On the shaft of a hydraulic arm joint, 50 mm in diameter, a piece must fill the 9 mm between a taper roller bearing's inner ring and the hub of an aluminium yoke. It passes on the bearings' outward push, up to 21 kN, and a grease seal of 60 mm bore and 8 mm width runs on its outside while the joint swings at up to 35° a second in dust and spray. One joint a machine has it, so four are made a year.

Two jobs meet in this ring: it is a strut for the bearing and a track for the seal. The track decides the material. Rust under a seal's lip would soon cut it, and paint or plating would wear through, so I turn the ring from stainless 304 and leave it bare. Its outside is then plunge-ground to Ra 0.2 to 0.8 µm, since the spiral that turning leaves would wear the lip and could carry water past it.

The outside is 60, the seal's size, and 9 mm long, so the 8 mm seal has its whole width on it. The bore is 50.1, which slides over the shaft and leaves the centring to bearing and yoke. Chamfers of 0.3 only break the edges: they bring the end down to 59.4, while the seal's free lip is a millimetre or more under 60 and could be cut there. So the seal must go on over a greased, tapered sleeve held against the ring's end. The chamfers leave an end face of about 750 mm², and 21 kN gives 28 MPa there, which the aluminium hub bears easily. Both ends should be faced in one clamping, since any wedge would tilt the bearing.

CAD program (build123d, mm):

```python
"""First spacer."""

from types import SimpleNamespace
from build123d import *

EDGE = 0.5
FIRST = SimpleNamespace(bore=120, hub=62, length=84, outside=162, circle=139, screw=8, cord=2.5, journal=50, bearing=(80, 24, 19),
                        mouth=85, spacer=60, vane=14, root=16, vane_screw=6, hexagon=43, cheek=15, nose=29, end_screw=10, cap=66, lead=255, fillet=9.5, screws=12, key_back=3)
LARGE = SimpleNamespace(bore=104, hub=55, length=64, outside=144, circle=124, screw=8, depth=21, cord=2.5, journal=40, bearing=(68, 19, 14.5),
                        mouth=72, spacer=50, vane=12, root=15, vane_screw=5, hexagon=34, cheek=20, nose=20, end_screw=10, cap=56, lead=270, fillet=7.5, foot=120,
                        screws=12, washer=15, sink=(16, 10.5), key_back=7)
SMALL = SimpleNamespace(bore=90, hub=47, length=44, outside=120, circle=104, screw=6, depth=18, cord=2, journal=35, bearing=(62, 18, 14),
                        mouth=65, spacer=45, vane=12, root=13, vane_screw=5, hexagon=30, cheek=15, nose=15, end_screw=8, cap=46, lead=0, fillet=7.5, foot=64,
                        screws=14, washer=12, sink=(12.5, 9.5), key_back=3)
COVER_WALL = 12
for size in (FIRST, LARGE, SMALL):
    size.cover = COVER_WALL + size.bearing[1] + 8 - (size is SMALL)  # from the chamber to the cover's outer face
    size.half = size.length / 2 + size.cover + 1  # from the middle to a cheek


def outline(*corners):
    """A face through corners (x, y) or (x, y, radius)."""
    with BuildSketch() as sketch:
        Polygon(*[c[:2] for c in corners], align=None)
        for x, y, radius in (c for c in corners if len(c) > 2):
            fillet(sketch.vertices().sort_by_distance((x, y, 0))[0], radius)
    return sketch.sketch


def stepped(start, outside, inside=(), edge=EDGE):
    """The half section of a round piece from z = start: steps (diameter, up to z), outside and inside, with its outer corners chamfered."""
    def stairs(steps):
        starts = [start, *[z for _, z in steps]]
        return [p for (d, z), z0 in zip(steps, starts) for p in ((d / 2, z0), (d / 2, z))]
    points = [Vector(*p) for p in stairs(outside) + stairs(inside or [(0, outside[-1][1])])[::-1]]
    corners = []
    for a, b, c in zip([points[-1], *points], points, [*points[1:], points[0]]):
        broken = edge and b.X > 0 and (b - a).cross(c - b).Z > 0 and min((b - a).length, (c - b).length) > 2 * edge
        corners += [b + (a - b).normalized() * edge, b + (c - b).normalized() * edge] if broken else [b]
    return Plane.XZ * outline(*[(p.X, p.Y) for p in corners])


def spacer_height(size):
    return size.cover + 1 - COVER_WALL - size.bearing[1]


size = FIRST

with BuildPart() as part:
    revolve(stepped(0, [(size.spacer, spacer_height(size))], [(size.journal + 0.1, spacer_height(size))], edge=0.3))

result = part.part
```
